- Holds a guide roller at the front outer corner of a forklift's leg. The roller runs along a rail beside the aisle.
- Datum: the roller's upright axis, at the level of the lug's underside.
- The leg has a round notch of 116 mm diameter about this axis. Its front face lies 5 mm behind the axis and its outer side 25 mm outboard.
- The leg's top is 50 mm above the datum. The rail's face is 50 mm outboard.
- The roller hangs below on an M20 stud with 24 mm of thread. The stud's shoulder, 38 mm across, bears on the underside.
- Load: 7 kN inward, a tenth of the laden truck's weight, acting 23 mm below the datum.
- Indoors and dry. One piece must serve left and right.
- 120 a year.

The rail pushes the roller inward, so the lug should sit in the notch and press against the leg. I cut it from 31.75 mm S355 plate, which welds well to the leg and takes the stud's full 24 mm of thread.

Its rear part follows a circle of 115.6 mm. That leaves 0.2 mm all round in the notch, enough to drop in before welding. It is trimmed to the leg's front and outer side.

A round boss of 62 mm surrounds the axis. It supports the whole 38 mm shoulder, leaves 21 mm of steel beside the thread and stays well short of the rail. The load's moment on the stud is only 7 kN x 23 mm = 161 N m.

The M20 thread goes right through, so the piece can be turned over for the other leg. It is tumbled before welding and painted after.

The model, in build123d:

```python
"""Guide lug. Fills the notch at the leg's corner and carries a guide roller.

Drawn for the right leg, in the truck's axes: +x points to the rear, +y outboard, and z = 0 is the lug's underside.
The roller's axis, the brief's datum, stands at x = -25, y = 725.
"""

from build123d import *

T32 = 31.75
NOSE_X = -20
LEG_IN = 530
LEG_OUT = 750
GUIDE_D = 100
GUIDE_Y = 725
GUIDE_FRONT = (-25, 88)


def outline(*corners, mode=Mode.ADD):
    """A polygon in the open sketch; a third number rounds that corner."""
    face = Face(Wire.make_polygon([c[:2] for c in corners]))
    for x, y, radius in (c for c in corners if len(c) == 3):
        face = face.fillet_2d(radius, [face.vertices().sort_by_distance((x, y, 0))[0]])
    add(face, mode=mode)


def rect(x0, x1, y0, y1, radius=0, mode=Mode.ADD):
    outline(*[(x, y, radius) if radius else (x, y) for x, y in ((x0, y0), (x1, y0), (x1, y1), (x0, y1))], mode=mode)


def disc(d, *centres, mode=Mode.ADD):
    with Locations(*centres):
        Circle(d / 2, mode=mode)


def holes(d, *centres):
    disc(d, *centres, mode=Mode.SUBTRACT)


GUIDE_NOTCH = GUIDE_D + 16

x = GUIDE_FRONT[0]
with BuildPart() as lug:
    with BuildSketch():
        rect(NOSE_X, x + GUIDE_NOTCH, LEG_IN, LEG_OUT)
        disc(GUIDE_NOTCH - 0.4, (x, GUIDE_Y), mode=Mode.INTERSECT)
        disc(62, (x, GUIDE_Y))
        holes(20, (x, GUIDE_Y))
    extrude(amount=T32)

result = lug.part
```
